A toy robot's shoe hinges between two of these, one on each side of the leg. The outside shows as a round black ankle badge; the rest is the hinge.

All depths run inward from the round pad on the leg that the badge lies on:
- The pad is 18 mm across, with a 6.1 mm hole through it. The leg's material ends 5.5 mm deep.
- The shoe's wall lies from 6.4 to 8.2 mm deep and has a 5.4 mm hole. The shoe turns 10° each way in the dance.
- The part goes in from outside after leg and shoe are together, and must never come out.
- If a child presses the robot down on one foot with 110 N, each of its two hinges takes 55 N.

400,000 a year.

Badge and hinge pin can be one piece, because both go in from the same side. I mould it in black ABS, which cements well to an ABS leg.

The first 2.9 mm of the pin is 6 mm across and is glued in the leg's hole. It then tapers to a 5 mm journal, which leaves about 0.4 mm of play in the shoe. The journal ends 11.2 mm deep, 3 mm past the shoe's wall, so the shoe can't slip off its end.

The 55 N acts in the middle of the wall, 4.4 mm from where the glued length ends. That is 242 N·mm on a 6 mm pin with a 2.3 mm core hole, or about 12 MPa. The core hole keeps the pin from being a thick lump that would sink the badge's face.

The badge is 17.6 across and 1.5 thick with a bevelled edge, and has a chevron sunk 0.3 mm into it.

CAD program (FreeCAD, mm):

```python
"""Ankle disc. Its pin is cemented into the leg, and runs on as the ankle's journal right through the shoe's wall."""

import FreeCAD as App
import Part
from FreeCAD import Vector

DISC_D, DISC_SEAT, DISC_THICK, DISC_PIN_D, ANKLE_D, ANKLE_BOSS, ANKLE_TIP = 18, 25.2, 1.5, 6, 5, 19.7, 14

grip, tip, r = DISC_SEAT - ANKLE_BOSS, ANKLE_TIP - DISC_SEAT, DISC_PIN_D / 2

profile = [(0, DISC_THICK), (0, 0), (1.1, 0), (1.25, tip), (ANKLE_D / 2 - 0.3, tip), (ANKLE_D / 2 - 0.03, tip + 0.4), (ANKLE_D / 2 + 0.03, -grip + 0.1), (r, -2.9), (r, 0),
           (DISC_D / 2 - 0.2, 0), (DISC_D / 2 - 0.25, 0.8), (DISC_D / 2 - 1.2, DISC_THICK)]
wire = Part.makePolygon([Vector(x, 0, z) for x, z in profile + profile[:1]])
disc = Part.Face(wire).revolve(Vector(0, 0, 0), Vector(0, 0, 1), 360)

arrow = [(0.6, 2), (-0.6, 2), (-4.6, -5.6), (-3.7, -6.1), (0, 0.9), (3.7, -6.1), (4.6, -5.6)]
wire = Part.makePolygon([Vector(x, y, DISC_THICK) for x, y in arrow + arrow[:1]])
disc = disc.cut(Part.Face(wire).extrude(Vector(0, 0, -0.3)))

result = disc
Part.show(result)
```
